A toy insect walks on legs that turn like wheels with three feet each. This one serves both ends of two axles. Positions are in mm outward from the body's centre plane.

1. Axle: 2 mm steel, 1.6 mm across its flat, ending at 20.5 with a 2 mm knurl. Its end must be covered.
2. Both ends' flats face the same way, yet the two legs must stand 60 degrees apart. One design must do for both.
3. The body's flank is at 11.5; leave 0.3 mm.
4. On the left a gear drives the leg: 15 teeth, module 1, 11.5 mm away, spanning 13.6 to 16.9.
5. Each foot starts at 18.4. Its socket, for a 2.5 mm peg, opens 10.4 mm from the axle, is 3.4 mm deep and centred at 20.6. A 1.55 mm slot runs from it toward the body.
6. Other feet sweep past from 24.9.
7. Torque is up to 3.6 mN m; weight 0.34 N.
8. 400,000 a year, pushed on by thumb.

The D-shaped bore solves the timing. Its flat lies a quarter turn from one spoke, so a leg turned over for the other end keeps its flat and stands half a step on. One ABS moulding then serves four places. On the right its pinion does nothing, which costs less than a second tool.

The 8-tooth pinion fits 11.5 mm centres and spans 13.2 to 18.4 mm, wider than its driver. The hub starts at 11.8 mm and ends at 24.0 mm, short of the passing feet.

The bore slides on with 0.06 mm of play and grips only the last 2 mm, so a thumb can seat it. A 1 mm floor covers the steel.

The spokes are 2.6 mm wide and 3.8 mm thick, and 3.6 mN m stresses them below 1 MPa. Each ends in a 2.5 mm peg for its foot, with a 1.4 mm rib that fits the slot and stops the foot turning. All of it draws along the axle.

The part in CadQuery (millimetres):

```python
"""Geared leg. Z points out along the axle from the spokes' inner face, which lies 18.4 from the body's centre plane; one spoke points to -Y."""

import math
import cadquery as cq


def polar(centre, radius, degrees):
    return (centre[0] + radius * math.cos(math.radians(degrees)), centre[1] + radius * math.sin(math.radians(degrees)))


DRAFT, TOOTH_DRAFT = 1.0, 0.6
TAPER = math.tan(math.radians(DRAFT))
LEAD_IN = 0.3
ON_KNURL, KNURL_L = 0.01, 2  # a hub grips only this short knurl, whose undrawn crests stand 0.08 over the shaft; a thumb seats it
SEAT_PLAY, SEAT_GUIDE_L = 0.06, 6  # before the knurl the hub slides on its shaft
FLOAT = 0.3  # end float of the axles, each side
AXLE_D = 2.0
ACROSS_FLAT = 1.6  # inside the hubs the shafts are D-shaped, so each leg goes on at one angle only
LEG_PINION = dict(module=1, teeth=8, shift=0, root=2.6, tip=5.05, thin=0.06, crown=0.1)
PINION_PHASE = 15  # from a spoke to the nearest tooth
PINION_OUT = 13.2
FLANK = 11.5
SPOKES = 3
SPOKE_OUT = 18.4
SPOKE_W, SPOKE_T, SPOKE_R, SPOKE_EDGE = 2.6, 3.8, 10.4, 0.5
HUB_D, HUB_L, HUB_MOUTH_D, HUB_MOUTH_DEPTH, HUB_FLOOR = 4.8, 5.6, 2.5, 2.5, 1.0
HUB_FACE_D, HUB_CHAMFER_L = 3.5, 0.8
TOE_PEG_D, TOE_PEG_L, TOE_PEG_Z, TOE_RIB_W = 2.5, 3.2, 2.2, 1.4


def turned(*profile):
    """A solid of revolution about Z through (r, z) points."""
    return cq.Workplane("XZ").polyline(profile).close().revolve(360, (0, 0, 0), (0, 1, 0))


def post(d, tip, root):
    """A round boss or core pin, d across at its tip, which widens by the draft to its root."""
    return turned((0, tip), (d / 2, tip), (d / 2 + abs(root - tip) * TAPER, root), (0, root))


def stepped_bore(d, tight, play, grip, mouth, end):
    """The (r, z) points of a hole that slides over a steel shaft d across, and grips it only along the last stretch."""
    way, easy = math.copysign(1, end - mouth), (d + play) / 2
    lead = min(LEAD_IN, d / 4)
    deep = max(abs(end - mouth) - SEAT_GUIDE_L - lead, 0)
    wide = easy + deep * TAPER / 2
    taper = [(easy, end - way * SEAT_GUIDE_L)] if deep else []
    return [(wide + lead, mouth), (wide, mouth + way * lead), *taper, (easy, end - way * (grip + lead)), ((d - tight) / 2, end - way * grip), ((d - tight) / 2, end)]


def round_hole(points):
    return turned((0, points[0][1]), *points, (0, points[-1][1]))


def d_hole(points):
    """A hole through (r, z) points, with the shaft's flat on +X."""
    side = [(r - AXLE_D + ACROSS_FLAT, z) for r, z in points]
    flatted = (
        cq.Workplane("XZ")
        .polyline([(-AXLE_D, points[0][1]), *side, (-AXLE_D, points[-1][1])])
        .close()
        .extrude(AXLE_D, both=True)
    )
    return round_hole(points).intersect(flatted)


def knurl_seat(mouth, end):
    return stepped_bore(AXLE_D, ON_KNURL, SEAT_PLAY, KNURL_L, mouth, end)


def half_tooth(gear, r):
    """Half the angle that a 20 degree involute tooth covers at radius r, undercut as its rack leaves it."""
    m, z, shift, pressure = gear["module"], gear["teeth"], gear["shift"], math.radians(20)
    pitch, involute = m * z / 2, lambda a: math.tan(a) - a
    base, deepest = pitch * math.cos(pressure), pitch - m * (1 - shift)
    thick = m * (math.pi / 2 + 2 * shift * math.tan(pressure)) - gear["thin"]
    flank = thick / (2 * pitch) + involute(pressure) - involute(math.acos(min(base / r, 1)))
    if r > base:
        return flank
    run = math.sqrt(max(r * r - deepest * deepest, 0))
    gap = (m * (math.pi / 4 - math.tan(pressure)) + gear["thin"] / 2 - run) / pitch + math.atan(run / deepest)
    return min(flank, math.pi / z - gap)


def gear_outline(gear, height, lean=0.0):
    """The toothed outline, with a tooth on +X; lean takes the draft off all round."""
    z, root, top = gear["teeth"], gear["root"], gear["tip"] - gear["crown"]
    flank = [(r - lean, math.degrees(half_tooth(gear, r) - lean / r)) for r in (root + (top - root) * k / 6 for k in range(7))]
    outline = cq.Workplane("XY", origin=(0, 0, height))
    for middle in (360 * k / z for k in range(z)):
        rise, fall = ([polar((0, 0), r, middle + way * a) for r, a in flank] for way in (-1, 1))
        outline = (
            outline.spline(rise)
            .threePointArc(polar((0, 0), gear["tip"] - lean, middle), fall[-1])
            .spline(fall[::-1])
            .threePointArc(polar((0, 0), root - lean, middle + 180 / z), polar((0, 0), root - lean, middle + 360 / z - flank[0][1]))
        )
    return outline.close().val()


def teeth(gear, wide, narrow, draft):
    """A toothed disc between two heights; with draft it is smaller at the second."""
    lean = abs(narrow - wide) * math.tan(math.radians(draft))
    disc = cq.Solid.makeLoft([gear_outline(gear, wide), gear_outline(gear, narrow, lean)], True)
    return cq.Workplane(obj=disc)


def spoke():
    top = SPOKE_W / 2 - SPOKE_T * TAPER
    arm = (
        cq.Workplane("XZ")
        .polyline([(-SPOKE_W / 2, 0), (SPOKE_W / 2, 0), (top, SPOKE_T), (-top, SPOKE_T)])
        .close()
        .extrude(SPOKE_R)
        .faces(">Z")
        .edges("|Y")
        .fillet(SPOKE_EDGE)
    )
    peg = (
        cq.Workplane("XZ", origin=(0, -SPOKE_R, TOE_PEG_Z))
        .circle(TOE_PEG_D / 2)
        .extrude(TOE_PEG_L)
        .faces("<Y")
        .edges()
        .chamfer(LEAD_IN)
    )
    rib_l = TOE_PEG_L - LEAD_IN
    rib = cq.Workplane("XY", origin=(0, -SPOKE_R - rib_l, 0)).box(TOE_RIB_W, rib_l, TOE_PEG_Z, centered=(True, False, False))  # keys the foot
    return arm.union(peg).union(rib)


LEG_INNER = FLANK + FLOAT - SPOKE_OUT
inner = LEG_INNER

r, shoulder = HUB_D / 2, HUB_L - HUB_CHAMFER_L
leg = turned((0, inner), (r + inner * TAPER * 0.6, inner), (r, 0), (r - shoulder * TAPER * 0.6, shoulder), (HUB_FACE_D / 2, HUB_L), (0, HUB_L))
arm = spoke()
for k in range(SPOKES):
    leg = leg.union(arm.rotate((0, 0, 0), (0, 0, 1), 360 * k / SPOKES))
pinion = teeth(LEG_PINION, 0, PINION_OUT - SPOKE_OUT, TOOTH_DRAFT)
leg = leg.union(pinion.rotate((0, 0, 0), (0, 0, 1), PINION_PHASE))
leg = leg.cut(post(HUB_MOUTH_D - 0.1, HUB_L - HUB_MOUTH_DEPTH, HUB_L))
leg = leg.cut(d_hole(knurl_seat(inner, HUB_L - HUB_MOUTH_DEPTH - HUB_FLOOR)))

result = leg
```
